- A loop on the outside of a thigh socket, to which the wearer hooks a belt that helps to hold the leg up.
- It hangs in a fold of webbing riveted to the socket. The webbing is 20 mm wide and 1.5 mm thick, and the fold's inside is 3 mm across.
- The loop must turn freely in the fold and lie flat when not in use.
- The belt is also 20 mm wide.
- Pull: 80 N, about twice the weight of the leg, spread over the belt's width.
- Worn next to clothing, with sweat and washing.
- 4,000 pieces a year.

Sweat and washing ask for stainless steel, and a plain rectangle is quickest to bend from wire. The 2.5 mm wire leaves 0.5 mm of play in the fold, so the loop turns freely.

Inside, the loop is 21 mm wide, 0.5 mm more than the webbing on each side, and 12.5 mm high for the belt. The corners are bent to 2.6 mm at the wire's centre, so the bars stay nearly straight across the webbing.

The ends aren't welded. They meet with a 0.5 mm gap in the middle of the bar that lies in the fold, where they can't scratch or catch. Each half of that bar then carries 40 N about 6.75 mm from the side wire: 270 Nmm over 1.53 mm³, or 176 MPa, which 304 wire bears without opening.

The part in build123d (millimetres):

```python
"""Wire loop."""

import math
from build123d import *

LOOP_WIRE, LOOP_WIDTH, LOOP_HEIGHT, LOOP_CORNER, LOOP_GAP = 2.5, 23.5, 15, 2.6, 0.5


def rounded(points, closed=True):
    """A wire through corners (x, y) or (x, y, radius)."""
    spots, runs = [Vector(*p[:2]) for p in points], []
    for k, (p, at) in enumerate(zip(points, spots)):
        if len(p) < 3 or not p[2]:
            runs.append((at,))
            continue
        a, b = (spots[k - 1] - at).normalized(), (spots[(k + 1) % len(spots)] - at).normalized()
        half = math.radians(a.get_angle(b)) / 2
        runs.append((at + a * (p[2] / math.tan(half)), at + (a + b).normalized() * (p[2] / math.sin(half) - p[2]), at + b * (p[2] / math.tan(half))))
    edges = []
    for k, run in enumerate(runs):
        if len(run) == 3:
            edges.append(Edge.make_three_point_arc(*run))
        onward = runs[(k + 1) % len(runs)][0]
        if (closed or k < len(runs) - 1) and (onward - run[-1]).length > 1e-6:
            edges.append(Edge.make_line(run[-1], onward))
    return Wire(edges)


x = LOOP_WIDTH / 2
path = rounded([(LOOP_GAP / 2, 0), (x, 0, LOOP_CORNER), (x, LOOP_HEIGHT, LOOP_CORNER), (-x, LOOP_HEIGHT, LOOP_CORNER), (-x, 0, LOOP_CORNER), (-LOOP_GAP / 2, 0)], closed=False)
with BuildPart() as part:
    with BuildSketch(Plane.YZ.offset(LOOP_GAP / 2)):
        Circle(LOOP_WIRE / 2)
    sweep(path=path)

result = part.part
```
